We need the front cross member of a tracked cleaning robot's chassis, 200 a year. Datum: its centre.

- It lies across the front wall of a sealed bay. Four M6 screws come out of that wall at 140 either side, 20 above and below.
- Side rails meet its rear face. M5 screws run from the front, 323 out, 25 above and below, through solid end plugs 23.5 thick into the rails. Their 8.5 mm heads must bear on the plugs.
- Track covers lie on top, 35 above centre: M4 at 212 and 290 out.
- Two hatch hinges sit on the front face: M4 at 73 and 103 out, 27 above.
- A socket with a 19 mm hexagon stands 15 out of the bay wall, on the middle, 17.5 above. Its 15.5 mm plug goes in from the front.

A brush head hangs from the end plugs: 110 N centred about 95 ahead, plus a 100 N hand 235 ahead. Overall width is 660. Rain and spray get in.

The load is a twist. 110 N about 95 ahead and 100 N at 235 make some 34 N m, which is only 3 MPa of shear in a closed 30 x 70 x 3 section. So the 3 mm wall is there for the fasteners, and stock 6063 tube, sawn to 660 and drilled, does the job without welding.

Nobody can reach inside to hold a nut, so the M6 and M4 points get countersunk holes for rivet nuts that sit flush under the mating parts.

At the rails the rear wall has 5.5 holes and the front wall 9.5. The screw heads pass the front wall and clamp the plug, so they can't crush the tube.

The socket's hexagon is 21.9 over its corners and goes through a 23 hole in the rear wall. The front wall has a 20 hole for a grommet round the plug. Two 6 mm holes in the underside, 182 out, drain the tube.

The model, in OpenSCAD:

```openscad
// Front tube.

$fn = 96;
eps = 0.01;

SIDES = [1, -1];  // left, right
CLEAR_M5 = 5.5;
RIVET_NUT_M4 = 6;  // body
RIVET_NUT_M6 = 9;
RIVET_NUT_HEAD = 1.5;
DECK = 95;
HALF_W = 330;
TUBE_W = 30;
TUBE_H = 70;
TUBE_T = 3;
TUBE_Z = DECK - TUBE_H / 2;
DRAIN_D = 6;
RAIL_SCREW_Y = 323;
RAIL_SCREW_DZ = 25;
RAIL_HEAD_HOLE = 9.5;
COVER_SCREW_Y = [212, 290];
TUB_Y = 182;
TUB_SCREW_Y = 140;
TUB_SCREW_DZ = 20;
GROMMET_HOLE = 20;
HINGE_Y = 88;
HINGE_SCREWS = 30;
HINGE_SCREW_DZ = 9.5;
HINGE_Z = 96.5;
HINGE_SCREW_Y = [for (s = SIDES, k = SIDES) s * HINGE_Y + k * HINGE_SCREWS / 2];
HEAD_SOCKET_Z = 77.5;  // 17.5 above the tube's centre, TUBE_Z
HEAD_SOCKET_D = 23;

// A hole through one wall, from its outside at z = 0 up
module bore(d) {
    translate([0, 0, -eps])
        cylinder(d = d, h = TUBE_T + 2 * eps);
}

module rivet_nut_hole(d) {
    sink = RIVET_NUT_HEAD / 2;
    bore(d);
    translate([0, 0, -eps])
        cylinder(r1 = d / 2 + sink + eps, r2 = d / 2 - eps, h = sink + 2 * eps);
}

// Places on the tube's walls, with z into the tube
module on_inner(y, z) {
    translate([-TUBE_W / 2, y, z]) rotate([0, 90, 0]) children();
}

module on_outer(y, z) {
    translate([TUBE_W / 2, y, z]) rotate([0, -90, 0]) children();
}

module on_top(y) {
    translate([0, y, TUBE_H / 2]) rotate([180, 0, 0]) children();
}

module on_bottom(y) {
    translate([0, y, -TUBE_H / 2]) children();
}

module frame_tube(half) {
    rotate([90, 0, 0])
        linear_extrude(2 * half, center = true)
            difference() {
                offset(r = 1) offset(delta = -1)
                    square([TUBE_W, TUBE_H], center = true);
                square([TUBE_W - 2 * TUBE_T, TUBE_H - 2 * TUBE_T], center = true);
            }
}

module cross_tube_holes() {
    for (s = SIDES) {
        for (k = SIDES) {
            on_inner(s * TUB_SCREW_Y, k * TUB_SCREW_DZ) rivet_nut_hole(RIVET_NUT_M6);
            on_inner(s * RAIL_SCREW_Y, k * RAIL_SCREW_DZ) bore(CLEAR_M5);
            on_outer(s * RAIL_SCREW_Y, k * RAIL_SCREW_DZ) bore(RAIL_HEAD_HOLE);  // the heads seat on the plug
        }
        for (y = COVER_SCREW_Y)
            on_top(s * y) rivet_nut_hole(RIVET_NUT_M4);
        on_bottom(s * TUB_Y) bore(DRAIN_D);
    }
    for (y = HINGE_SCREW_Y)
        on_outer(y, HINGE_Z - HINGE_SCREW_DZ - TUBE_Z) rivet_nut_hole(RIVET_NUT_M4);
    on_inner(0, HEAD_SOCKET_Z - TUBE_Z) bore(HEAD_SOCKET_D);
    on_outer(0, HEAD_SOCKET_Z - TUBE_Z) bore(GROMMET_HOLE);
}

difference() {
    frame_tube(HALF_W);
    cross_tube_holes();
}
```
